A robot carries a slim marker so that drivers see it behind parked cars. Your part is the upright itself.

Measured from the pivot at its foot, a socket holds it from 10 mm to 152 mm; the socket will be bored to suit you. The top must stand at least 550 mm above the pivot. When folded forward it must not pass the robot's nose, 870 mm ahead. A small cap closes the top and needs a bore to plug into.

People pull at it: allow 50 N at the top, in any direction, without a permanent bend. It lives outdoors and should be light, because friction alone holds it upright. Quantity: 100 a year.

A plain tube does all of this except catch a driver's eye: it is light, and its open end takes the cap. Drawn aluminium 6061-T6, 14 mm across with a 2 mm wall, is sawn to 640 mm and black anodised against weather. It weighs about 130 g.

Black and only 14 mm wide, the bare tube hardly shows against a dark street and fails as a marker, so its top 300 mm is wrapped in fluorescent orange reflective film. The film is a flexible grade that follows so tight a curve; a strip 50 mm wide, laid lengthways, closes round the 44 mm girth with 6 mm to lap. It adds less than 10 g, stays about 200 mm clear of the socket and its bond, and is renewed when the orange fades.

From the socket's bottom the tube reaches 650 mm above the pivot. About 500 mm of it stands free, so 50 N at the top bends it with 25 N m at the socket's mouth. The section modulus is 199 mm³, which gives 125 MPa, under half of the alloy's yield strength. It springs about 22 mm at the tip and returns.

There are no holes, because the bond in the socket holds it and a cross hole would weaken it where it bends most.

The model, in CadQuery:

```python
"""Mast rod: z runs up the tube from its lower end, which sits on the socket's bottom, 10 mm above the pivot."""

import cadquery as cq

MAST_D = 14
MAST_LONG = 640  # the top 300 is wrapped in fluorescent orange reflective film
MAST_WALL = 2

result = (
    cq.Workplane("XY")
    .circle(MAST_D / 2)
    .circle(MAST_D / 2 - MAST_WALL)
    .extrude(MAST_LONG)
)
```
